Hot gas from the arc chamber of a breaker has to pass one last screen before it leaves the case. It should come out cooler and without glowing metal, and the screen must not choke it. Three per breaker, 300,000 a year.

Heights are from the back of the case. The screen stands upright in a chamber 24 mm wide, in a gap 2.1 mm deep between the arc chute and the end wall, whose corners have a 2 mm radius. Below it a live copper strap rises to 17.2 mm; the roof is at 53.5 mm. The wall behind is open over a width of 16 mm, up to a height of 50 mm. From there the gas leaves through an outlet of 15.5 x 10.5 mm. Nothing else holds the screen. It sees a short blast at each fault and must insulate.

The screen touches hot gas beside a live strap, so metal is out, and a thermoplastic would melt into its own holes. Vulcanised fibre chars only slightly and gives off gas that helps to cool the arc.

The sheet is 1.5 mm thick and slips into the 2.1 mm gap. At 22 mm wide it clears the rounded corners. It is 35.8 mm high, standing from 17.4 to 53.2 mm, so strap and roof trap it without a fastener.

Four slots, each 16 x 3.4 mm, match the open width behind and end below its top. Together they pass about 208 mm², against 163 mm² at the outlet, so the screen is not the narrowest place. The webs between and beside the slots are 3 mm or more, which a steel-rule die can cut cleanly in fibre.

The part in FreeCAD (millimetres):

```python
"""Vent plate, drawn lying flat: y is the height from the back of the case, z runs through the sheet from its middle."""

import FreeCAD as App
import Part
from FreeCAD import Vector

FLOOR = 4
ROOF = 53.5
CHUTE_H = ROOF - FLOOR - 0.3
VENT_T = 1.5
VENT_W, VENT_Z, VENT_SLOTS, VENT_SLOT_L, VENT_SLOT_W = 22, (17.4, FLOOR + CHUTE_H), (28, 34.5, 41, 47.5), 16, 3.4
VENT_R = 1


def slot(y):
    """A slot with round ends, through the plate."""
    r = VENT_SLOT_W / 2
    x = VENT_SLOT_L / 2 - r
    z = -VENT_T / 2
    wire = Part.Wire([
        Part.LineSegment(Vector(-x, y - r, z), Vector(x, y - r, z)).toShape(),
        Part.Arc(Vector(x, y - r, z), Vector(x + r, y, z), Vector(x, y + r, z)).toShape(),
        Part.LineSegment(Vector(x, y + r, z), Vector(-x, y + r, z)).toShape(),
        Part.Arc(Vector(-x, y + r, z), Vector(-x - r, y, z), Vector(-x, y - r, z)).toShape(),
    ])
    return Part.Face(wire).extrude(Vector(0, 0, VENT_T))


plate = Part.makeBox(VENT_W, VENT_Z[1] - VENT_Z[0], VENT_T, Vector(-VENT_W / 2, VENT_Z[0], -VENT_T / 2))
corners = [e for e in plate.Edges if abs(e.BoundBox.ZLength - VENT_T) < 0.01]
plate = plate.makeFillet(VENT_R, corners)
plate = plate.cut([slot(y) for y in VENT_SLOTS])

result = plate
Part.show(result)
```
